Four lengthwise rails, upper and lower on each side, carry a rover's body frame inside a sheet shell that is 647 mm long within; four make a year's supply, and one pattern should serve all four places. Measured from the front end, 20 mm square cross members with M5 threads in their ends meet the inner face at 10, 202 and 634.5 mm on the lower rails and at 202, 324, 404 and 634.5 mm on the upper ones, and upright posts of the same kind meet the top or bottom face at 32 and 612.5 mm. On the outer face, a suspension plate pulls with up to 550 N through four M4 screws, 14 and 39 mm either side of the 202 mm point, and must lie flat; users will want to add equipment anywhere along the rail.

Equipment that may go anywhere suggests slotted profile: 20 x 20 mm with a 5 mm slot in each face, in 6063. It is sawn to 642 mm, which leaves 5 mm of play in the shell. Slot nuts take the suspension plate's four M4 screws, and later additions, without drilling.

The members are joined by M5 screws straight through the rail into their threaded ends, with no brackets to take up room inside. Each head sinks into a 9 mm counterbore, 6.3 mm deep, down to the floor of the slot. A 5 mm head then lies 1.3 mm below the face, so the plate sits flat over it. Between opposite counterbores 7.4 mm remains, with the profile's 4.2 mm core hole running through it.

Every hole is counterbored from both sides. That doubles the drilling, and the holes at 324 and 404 mm stay empty in a lower rail and the one at 10 mm in an upper rail, but one rail then serves left or right, upper or lower, and only its front end must be marked.

CAD program (CadQuery, mm):

```python
"""Rail, stood on its front end: z = 0 is that end, and +z runs to the rear. Its inner and outer faces look along x, its top and bottom along y."""

import cadquery as cq

ROCKER_Y = -112
BAR_Y = 70
CLEAR = {3: 3.4, 4: 4.5, 5: 5.5, 6: 6.6}  # clearance holes
SINK_D = 9
BODY_FRONT = -318
BODY_REAR = 332
SHEET = 1.52
PROFILE, SLOT_W, SLOT_LIP, SLOT_DEPTH, PROFILE_CORE = 20, 5.2, 1.8, 6.3, 4.2  # 20 x 20 profile with slot 5
RAIL_FROM, RAIL_TO = BODY_FRONT + 4, BODY_REAR - 4
END_MEMBERS, BEARERS = (RAIL_FROM + PROFILE / 2, BODY_REAR - SHEET - PROFILE / 2), (BAR_Y - 60, BAR_Y + 20)
POSTS = (END_MEMBERS[0] + 22, END_MEMBERS[1] - 22)


def profile_outline():
    h, w, floor = PROFILE / 2, SLOT_W / 2, PROFILE / 2 - SLOT_DEPTH
    half = [(h, 1.5 - h), (h, -w), (h - SLOT_LIP, -w), (h - SLOT_LIP, -5.9), (floor + 3.3, -5.9), (floor, -w)]
    side = [*half, *[(x, -y) for x, y in half[::-1]]]
    return [(round(x * c - y * s, 2), round(x * s + y * c, 2)) for c, s in ((1, 0), (0, 1), (-1, 0), (0, -1)) for x, y in side]


def profile(length):
    return (
        cq.Workplane("XY")
        .polyline(profile_outline())
        .close()
        .moveTo(0, 0)
        .circle(PROFILE_CORE / 2)
        .extrude(length)
    )


RAIL_L = RAIL_TO - RAIL_FROM
RAIL_HOLES = [(y - RAIL_FROM, (s, 0, 0)) for y in (*END_MEMBERS, ROCKER_Y, *BEARERS) for s in (1, -1)] + [(y - RAIL_FROM, (0, s, 0)) for y in POSTS for s in (1, -1)]

rail = profile(RAIL_L)
for z, way in RAIL_HOLES:
    face = cq.Plane(origin=(way[0] * PROFILE / 2, way[1] * PROFILE / 2, 0), xDir=(0, 0, 1), normal=way)
    rail = (
        rail.copyWorkplane(cq.Workplane(face))
        .pushPoints([(z, 0)])
        .cboreHole(CLEAR[5], SINK_D, SLOT_DEPTH, PROFILE)
    )

result = rail
```
